Copper coils in a stepper motor must be kept off the steel walls of their slots. Each slot runs through a 64 mm stack between two 7 mm wide poles set 45° apart; measured from the motor's axis it reaches from 20 to 26.7 mm, with 0.8 mm corner radii and a 2.3 mm opening toward the axis, through which the wire is laid. A 1 mm insulating plate covers each end of the stack, and a 3.2 mm wide bridge on it crosses the middle of the slot's outer wall. The winding runs at 48 V and 95 °C, or 130 °C if the motor is left unmounted. Eight slots a motor make 160,000 a year.

The liner has to insulate at 48 V, bear 130 °C at worst and take little room from the copper. Polyester film 0.25 mm thick does this. It is die-cut flat and creased to the slot, which needs only simple tooling.

The section follows the slot with 0.02 mm of play, so the film lies against the steel and can be pushed in from one end. It stays open by 2.3 mm toward the axis to let the wire through.

At 65 mm it stands 0.5 mm out of each end of the stack. That is half the thickness of the end plates, so film and plate overlap where the wire bends round the steel. A notch 4 mm wide and 0.8 mm deep in each end lets the plate's 3.2 mm bridge pass with 0.4 mm to spare on each side.

The model, in build123d:

```python
"""Long slot liner."""

import math
from collections import namedtuple
from build123d import *

Motor = namedtuple("Motor", "name stack packs core wire rows label screw loop amps holding")
LONG = Motor("Long", stack=64, packs=3, core=8, wire=0.9, rows=(5, 4, 5, 4), label=(52, 25), screw=80, loop=15.5, amps=5, holding=3.0)
FRAME = 60
POLES = 8
POLE_W = 7
SHOE_R, YOKE_R, SLOT_R, OPENING_W = 20, 26.7, 0.8, 2.3  # the slot: from the motor's axis to its inner and outer walls, its corner radius, and its opening
LINER_T, LINER_PLAY, LINER_OUT = 0.25, 0.02, 0.5  # class B polyester film, which stands out of both ends of the stack
TONGUE_NOTCH = (4, 0.3)


def slope(degrees):
    return math.tan(math.radians(degrees))


def slot_outline(inset=0, radius=SLOT_R):
    """A winding slot about +y, between two poles, inset from the iron."""
    half = 180 / POLES
    flank = lambda y: y * slope(half) - (POLE_W / 2 + inset) / math.cos(math.radians(half))
    near, far = SHOE_R + inset, FRAME / 2
    with BuildSketch() as slot:
        Polygon((-flank(near), near), (flank(near), near), (flank(far), far), (-flank(far), far), align=None)
        Circle(YOKE_R - inset, mode=Mode.INTERSECT)
        if radius:
            fillet(slot.vertices(), radius)
    return slot.sketch


motor = LONG

inset, (notch_w, notch_h) = LINER_PLAY + LINER_T, TONGUE_NOTCH
with BuildPart() as liner:
    with BuildSketch(Plane.XY.offset(LINER_OUT)):
        add(slot_outline(LINER_PLAY, SLOT_R - LINER_PLAY))
        add(slot_outline(inset, SLOT_R - inset), mode=Mode.SUBTRACT)
        with Locations((0, SHOE_R)):
            Rectangle(OPENING_W, 2, mode=Mode.SUBTRACT)
    extrude(amount=-(motor.stack + 2 * LINER_OUT))
    with Locations((0, YOKE_R, LINER_OUT), (0, YOKE_R, -motor.stack - LINER_OUT)):
        Box(notch_w, 2, 2 * (LINER_OUT + notch_h), mode=Mode.SUBTRACT)

result = liner.part
```
